- Carries one side of a tray on a delivery robot. Eight per robot, 16,000 a year; the same piece should serve left, right and all four levels.
- Datum: the pillar's side face at the tray's underside, midway between the pillar's fixing points; x out from the pillar, y along the tray, z up.
- Pillar: two metal spacers, 10 mm in diameter, end flush at y ±45, z 12, with M5 threads behind.
- Tray: 4 mm aluminium sheet, resting at z 0, with a 2 mm pad on top. Its edge stays 8 mm off the pillar, the pad's 6 mm. M4 countersunk screws come down at x 16, y ±74.4.
- Load: 10 kg on the tray, shared by two brackets. At the top level the tray's front edge lies 351 mm ahead of the datum, and all the load may stand there.
- The space below is for food, so little depth is free.
- Spills and disinfectant; guests see it.

At 16,000 a year an own extruded angle pays: the section comes finished, and each piece is only sawn to 166 mm, drilled, tapped and powder coated. I choose 6063-T6.

The ledge is 25 mm wide and 5 mm thick, enough for M4 threads, so no nuts hang into the space below. The upright leg is only 3 mm thick and fits between pillar and tray edge. Both hole patterns are symmetrical, so a half turn makes a left bracket a right one.

The worst case is 98 N at the front edge of the top tray. The tray then bears on the ledge's front end, 83 mm from the middle, and pulls on the rear screws. Each bracket sees 49 × (351 + 74.4) / (83 + 74.4) = 132 N. At the ledge's outer edge that bends the upright leg with 3.1 N m. Spread over 40 mm, less the screw hole, this gives about 60 MPa, which the alloy bears easily.

The model, in CadQuery:

```python
"""Tray bracket. The pillar's face is at x 0 and the ledge runs toward -X, so the brief's x 16 is -16 here."""

import math
import cadquery as cq

GAP_X = 202  # half the load space between the pillars
CLEAR = {3: 3.4, 4: 4.5, 5: 5.5, 6: 6.6}  # ISO 273 medium
LEAN = 12
UPRIGHT_PITCH = 90
TRAY_T = 4
PAD_T = 2
TRAY_FIRST, TRAY_PITCH = 350, 175
TRAY_Z = [TRAY_FIRST + k * TRAY_PITCH for k in range(4)]  # top of each pad
LEDGE_L, LEDGE_W, LEDGE_H, LEDGE_T, LEDGE_BACK = 166, 25, 24, 5, 3
LEDGE_SCREW_UP, TRAY_SCREW_X = 6, 186


def tan(degrees):
    return math.tan(math.radians(degrees))


TRAY_SCREW_PITCH = len(TRAY_Z) * TRAY_PITCH * tan(LEAN)

LEDGE_SECTION = (
    cq.Workplane("XZ")
    .moveTo(-LEDGE_W + 2, -LEDGE_T)
    .lineTo(-0.5, -LEDGE_T)
    .tangentArcPoint((0.5, 0.5))
    .lineTo(0, LEDGE_H - LEDGE_T - 0.5)
    .tangentArcPoint((-0.5, 0.5))
    .lineTo(-LEDGE_BACK + 1.5, LEDGE_H - LEDGE_T)
    .tangentArcPoint((-1.5, -1.5))
    .lineTo(-LEDGE_BACK, 0.5)
    .tangentArcPoint((-0.5, -0.5))
    .lineTo(-LEDGE_W + 0.5, 0)
    .tangentArcPoint((-0.5, -0.5))
    .lineTo(-LEDGE_W, -LEDGE_T + 2)
    .tangentArcPoint((2, -2))
    .close()
)
LEDGE_HOLES = (
    cq.Workplane("YZ")
    .center(0, TRAY_T + PAD_T + LEDGE_SCREW_UP)
    .rarray(UPRIGHT_PITCH, 1, 2, 1)
    .circle(CLEAR[5] / 2)
    .extrude(LEDGE_W, both=True)
)
LEDGE_THREADS = (
    cq.Workplane("XY")
    .center(TRAY_SCREW_X - GAP_X, 0)
    .rarray(1, TRAY_SCREW_PITCH, 1, 2)
    .circle(4 / 2)
    .extrude(LEDGE_H, both=True)
)

bracket = LEDGE_SECTION.extrude(LEDGE_L / 2, both=True).cut(LEDGE_HOLES).cut(LEDGE_THREADS)

result = bracket
```
